Closes the gearbox of a small two-motor toy and holds its shafts and motors down; 200,000 a year. Millimetres: x from the middle, y rearward from the axle, z up.

- Chassis rim at z 8.3, x ±11.8, y −14.8 to 5.2.
- Shafts at z 7.5 in slots open upward: axles ø1.5 at y 0, with ø1 inner ends; pins ø1 at y −5.25 and −9.9. Gears reach z 11.4.
- Motors ø6 × 12 at x ±4.3, z 12.3, y −25.1 to −13.1. A foam pad, 1.5 thick and squeezed to 1, presses them down. Leads leave forward; ø4.2 worms reach back to y −7.7.
- Chassis pegs ø1.4 at (±8, 7.1); bosses for 1.7 screws at (±10.8, −17.8).
- A battery tray above stands on this part: ø3.6 legs with ø1.7 holes at (±9, −1.5), z 12.9. Its contacts hang to z 18.1. The deck of the body, which is screwed to the chassis, holds the tray down.
- Each axle can push up with 19 N near x 10.6.
- Keeps grease in.

Everything below lies in slots that open upward, so one moulded ABS piece can cap it all. A low box covers the gears and a higher hood covers the motors and worms, both with 1.1 mm walls.

The box top at z 12.9 leaves about 0.4 mm over the gears. The hood's ceiling stands 1 mm above the motor cans, which is the pad's squeezed thickness. Its top at 17.4 passes 0.7 mm under the battery contacts.

Ribs inside land on the chassis' bearing blocks and take the axles' upward push. Narrow tongues reach 0.3 mm into the slots and hold the pins down.

Holes at the rear drop over the chassis pegs, and two screws hold the front. Two pegs on top locate the tray's legs, which keep the rear down, so no rear screws are needed.

The motor seats and lead guides open downward. The mould therefore pulls straight, without slides.

CAD program (build123d, mm):

```python
"""Gearbox lid."""

import functools
import math
from build123d import *

RIB_DRAFT = 0.6  # degrees on ribs, bosses and deep walls
THIN = 1.1  # chassis, lid and tray
LEAD_IN = 0.3
PLAY = 0.2
REAR_D = 15
REAR_SLOT = 1.6
AXLE_Z = REAR_D / 2
TAP_CLEAR = 1.9
PEG_D = 1.4
PEG_HIGH = 1.8
TUB_HALF = 11.8
SPLIT = AXLE_Z + REAR_SLOT / 2  # the shafts lie wholly in the chassis' slots, which the lid closes
MODULE = 0.3
WORM_WHEEL, FIRST_PINION, SECOND_WHEEL, SECOND_PINION, OUTPUT_WHEEL = 20, 9, 22, 10, 25  # a pinion of 8 would leave too thin a rim to mould
WORM_PITCH_D = 3.6
WORM_GEAR_X = (3.45, 5.15, 7.1)  # wheel, shank, pinion
OUTPUT_GEAR_X = (1.4, 5.65, 7.15, 8.75)  # jaws, wheel, hub, end
TEETH_END = 9.05
THRUST = 0.2
GEARS_OUTSIDE = TEETH_END + THRUST
JOURNAL_SLOT = 1.06
PIN_D = 1
PIN_LONG = 10
PIN_INSIDE = 0.6
PIN_BLOCK = 3.2
AXLE_BLOCK = 3.8
MIDDLE_HALF = 1.9
PIN_TONGUE = 0.8
SECOND_Y = -MODULE * (SECOND_PINION + OUTPUT_WHEEL) / 2
WORM_Y = SECOND_Y - MODULE * (FIRST_PINION + SECOND_WHEEL) / 2
MOTOR_D = 6
MOTOR_LONG = 12
MOTOR_FACE, MOTOR_SEAT, MOTOR_STOP_D = -13.1, 6.05, 4.8
PAD_SQUEEZED = 1
MOTOR_X = (WORM_GEAR_X[0] + WORM_GEAR_X[1]) / 2
MOTOR_Z = AXLE_Z + (MODULE * WORM_WHEEL + WORM_PITCH_D) / 2
MOTOR_END = MOTOR_FACE - MOTOR_LONG
BOX_FRONT, BOX_REAR, BOX_TOP = -14.8, 5.2, 12.9
HOOD_HALF, HOOD_FRONT, HOOD_REAR = 8.9, -26.3, -5.6
HOOD_TOP = MOTOR_Z + MOTOR_D / 2 + PAD_SQUEEZED + THIN
CRADLE_OPEN = 1.2
LEAD_GUIDE = 2.6
LID_SCREW, LID_PEG = (10.8, -17.8), (8, 7.1)
TRAY_LEG = (9, -1.5)


def drafted(plan, z0, z1, angle=RIB_DRAFT):
    """A plan at z0, raised or sunk to z1; it narrows on the way, or widens if the angle is negative."""
    with BuildPart() as prism:
        with BuildSketch(Plane.XY.offset(z0)):
            add(plan)
        extrude(amount=z1 - z0)
        if angle:
            draft(prism.faces() - prism.faces().filter_by(Axis.Z), Plane((0, 0, z0), z_dir=(0, 0, z1 - z0)), angle)
    return prism.part


def block(x0, x1, y0, y1, z0, z1, angle=RIB_DRAFT, corner=0):
    """A drafted rib or pocket."""
    with BuildSketch() as plan:
        with Locations(((x0 + x1) / 2, (y0 + y1) / 2)):
            Rectangle(abs(x1 - x0), abs(y1 - y0))
        if corner:
            fillet(plan.vertices(), corner)
    return drafted(plan.sketch, z0, z1, angle)


def post(x, y, d, z0, z1, angle=RIB_DRAFT, tip=0, mouth=0):
    """A drafted boss, peg or core pin, d across at z0, with a chamfered tip or a flared mouth."""
    way, r = math.copysign(1, z1 - z0), d / 2
    end = r - abs(z1 - z0) * math.tan(math.radians(angle))
    start = [(r + mouth, z0), (r, z0 + way * mouth)] if mouth else [(r, z0)]
    finish = [(end, z1 - way * tip), (end - tip, z1)] if tip else [(end, z1)]
    return Pos(x, y) * turned([(0, z0), *start, *finish, (0, z1)])


def turned(outline, rounds=()):
    """A solid of revolution about z from (r, z) corners; rounds: (corner, radius)."""
    with BuildPart() as solid:
        with BuildSketch(Plane.XZ) as section:
            with BuildLine():
                Polyline(*outline, close=True)
            make_face()
            for corner, radius in rounds:
                fillet(section.vertices().sort_by_distance(corner)[0], radius)
        revolve(axis=Axis.Z)
    return solid.part


def bore_y(x, z, d, y0, y1):
    return Solid.make_cylinder(d / 2, y1 - y0, Plane((x, y0, z), z_dir=(0, 1, 0)))


def pair(*shapes):
    """The shapes on the left, and their mirror images on the right."""
    return [*shapes, *(shape.mirror(Plane.YZ) for shape in shapes)]


def bearing_block(x0, x1, y, wide, z0, z1):
    """The chamfers at z0 lead a gear in between two of them."""
    with BuildPart() as rib:
        add(block(x0, x1, y - wide / 2, y + wide / 2, z0, z1, -RIB_DRAFT))
        chamfer(rib.edges().filter_by(Axis.Y).filter_by_position(Axis.Z, z0 - 0.1, z0 + 0.1), LEAD_IN)
    return rib.part


def bearing_ribs(far):
    """The gearbox's blocks and their spine, from the split to the height far: the same in chassis and lid."""
    side, outer = TUB_HALF - THIN / 2, GEARS_OUTSIDE + PLAY
    shafts = ((WORM_Y, PIN_BLOCK, MIDDLE_HALF), (SECOND_Y, PIN_BLOCK, MIDDLE_HALF), (0, AXLE_BLOCK, OUTPUT_GEAR_X[0] - PLAY))
    blocks = [bearing_block(x0, x1, y, wide, SPLIT, far) for y, wide, inner in shafts for x0, x1 in ((-side, -outer), (-inner, inner), (outer, side))]
    return [*blocks, block(-THIN / 2, THIN / 2, WORM_Y, BOX_REAR - THIN / 2, SPLIT, far, -RIB_DRAFT)]


def shaft_tongues():
    """What reaches from the lid into the slots, and keeps the pins and the axles' inner ends down."""
    half, pin_top, tip = PIN_TONGUE / 2, AXLE_Z + PIN_D / 2, OUTPUT_GEAR_X[0] - PLAY - LEAD_IN
    spans = ((PIN_INSIDE, MIDDLE_HALF - LEAD_IN), (GEARS_OUTSIDE + PLAY + LEAD_IN, PIN_INSIDE + PIN_LONG))
    pins = [block(x0, x1, y - half, y + half, SPLIT, pin_top, 5) for y in (WORM_Y, SECOND_Y) for x0, x1 in spans]
    return [*pair(*pins), block(-tip, tip, -half, half, SPLIT, AXLE_Z + JOURNAL_SLOT / 2, 5)]


def motor_seats(play=0):
    """Each can lies on the bottom of its seat, with its worm at the true centre distance."""
    return pair(bore_y(MOTOR_X, MOTOR_Z + (MOTOR_SEAT - MOTOR_D) / 2, MOTOR_SEAT + play, MOTOR_END - PLAY, MOTOR_FACE + 0.05))


def lid_form(inset):
    """The lid's box over the gears and its hood over worms and motors; with an inset, the room in them."""
    with BuildPart() as form:
        for half, y0, y1, top in ((TUB_HALF, BOX_FRONT, BOX_REAR, BOX_TOP), (HOOD_HALF, HOOD_FRONT, HOOD_REAR, HOOD_TOP)):
            add(block(inset - half, half - inset, y0 + inset, y1 - inset, SPLIT, top - inset, RIB_DRAFT, max(1.2 - inset, 0.2)))
        if not inset:
            fillet(form.faces().sort_by(Axis.Z)[-1].edges(), 0.8)
    return form.part


@functools.cache
def make_gearbox_lid():
    with BuildPart() as lid:
        add(lid_form(0))
        # Ears for the screws and the pegs
        (sx, sy), (px, py) = LID_SCREW, LID_PEG
        add(pair(block(HOOD_HALF - 1, sx + 2.1, sy - 2.4, BOX_FRONT + 0.9, SPLIT, SPLIT + THIN, corner=0.8), block(px - 1.8, px + 1.8, BOX_REAR - 0.9, py + 1.8, SPLIT, SPLIT + THIN, corner=0.8)))
        add(lid_form(THIN), mode=Mode.SUBTRACT)
        add(pair(post(sx, sy, TAP_CLEAR, SPLIT, SPLIT + THIN, 0), post(px, py, PEG_D + 0.1, SPLIT, SPLIT + THIN, 0, mouth=LEAD_IN)), mode=Mode.SUBTRACT)
        # Caps of the bearings, and upper halves of the motors' cradles
        with BuildPart():
            add(bearing_ribs(HOOD_TOP))
            add([block(-HOOD_HALF, HOOD_HALF, y0, y1, MOTOR_Z + CRADLE_OPEN / 2, HOOD_TOP, -RIB_DRAFT) for y0, y1 in ((BOX_FRONT, MOTOR_FACE + 0.8), (HOOD_FRONT, MOTOR_END + THIN))])
            add(lid_form(THIN / 2), mode=Mode.INTERSECT)
        add(shaft_tongues())
        add(motor_seats(PLAY) + pair(bore_y(MOTOR_X, MOTOR_Z, MOTOR_STOP_D, MOTOR_FACE, MOTOR_FACE + 1)), mode=Mode.SUBTRACT)
        # The end wall stops short of the chassis' motor stop, and guides the leads
        add(block(THIN - HOOD_HALF, HOOD_HALF - THIN, HOOD_FRONT - 1, MOTOR_END + 0.5, SPLIT, MOTOR_Z + CRADLE_OPEN / 2), mode=Mode.SUBTRACT)
        add(pair(bore_y(MOTOR_X, MOTOR_Z + CRADLE_OPEN / 2, LEAD_GUIDE, HOOD_FRONT - 1, MOTOR_END)), mode=Mode.SUBTRACT)
        # Pegs for the tray, whose legs hold the lid's rear down
        add(pair(post(*TRAY_LEG, PEG_D + 0.2, BOX_TOP, BOX_TOP + PEG_HIGH + 0.7, tip=LEAD_IN)))
    return lid.part


result = make_gearbox_lid()
```
